A wheeled ball-launching machine stands on two steel crossbeams, each 80 mm wide and 40 mm high, with a castor 355 mm to either side of the middle. We need the member that joins them: their facing sides are 970 mm apart, and its top must be level with theirs. A 40 kg battery case straddles it between 227 and 465 mm from the front end, with an 84 mm wide saddle that rests on the top. Two M6 eye bolts for its cord go in the top, 20 and 580 mm from the front end and 22 mm beside the centreline. Someone may stand on it with 1,500 N. If the floor is uneven and two castors carry everything, it is twisted by up to 650 N m. Indoor use, 100 a year.

Twist decides the section. An open channel would be soft in torsion, so I use closed rectangular tube, 80 x 40 x 4 mm in S355, the height of the crossbeams. At 650 N m the shear is 650,000 / (2 x 76 x 36 x 4) = 30 MPa. It turns by about 0.015 rad over its length, some 10 mm at the castors, which helps all four find the floor.

A person in the middle gives 1,500 x 970 / 4 = 364 N m, about 32 MPa. The 80 mm width leaves the saddle 2 mm on each side.

It is sawn square to 970 mm and welded between the beams. The wall is thin for M6 threads, so the two eye bolts get rivet nuts, in 9 mm holes countersunk to 11. The piece is too long for the tumbler, so its end edges are brushed to a 0.3 mm break before welding and coating.

The model, in CadQuery:

```python
"""Spine."""

import cadquery as cq

EDGE_BREAK = 0.3  # cut edges of pieces that are too large to tumble are broken by brushing
BEAM = (80, 40, 4, 6)
RIVET_NUT = (9, 11, 12)  # M6, in walls too thin to tap: body, countersunk head, length when set
WHEELBASE = 1050
SPINE_LENGTH = WHEELBASE - BEAM[0]
EYES = [(22, 60), (22, 620)]  # anchors of the cord over the battery case


def rounded_bar(w, h, r, length):
    return cq.Workplane("XZ").rect(w, h).extrude(-length).edges("|Y").fillet(r)


def tube(w, h, wall, r, length):
    bore = rounded_bar(w - 2 * wall, h - 2 * wall, r - wall, length)
    return rounded_bar(w, h, r, length).cut(bore)


SPINE_HOLES = [(x, y - BEAM[0] / 2) for x, y in EYES]

result = (
    tube(*BEAM, SPINE_LENGTH)
    .faces("|Y")
    .edges()
    .chamfer(EDGE_BREAK)
    .copyWorkplane(cq.Workplane("XY", origin=(0, 0, BEAM[1] / 2)))
    .pushPoints(SPINE_HOLES)
    .cskHole(RIVET_NUT[0], RIVET_NUT[1], 90, depth=BEAM[2] + 1)
)
```
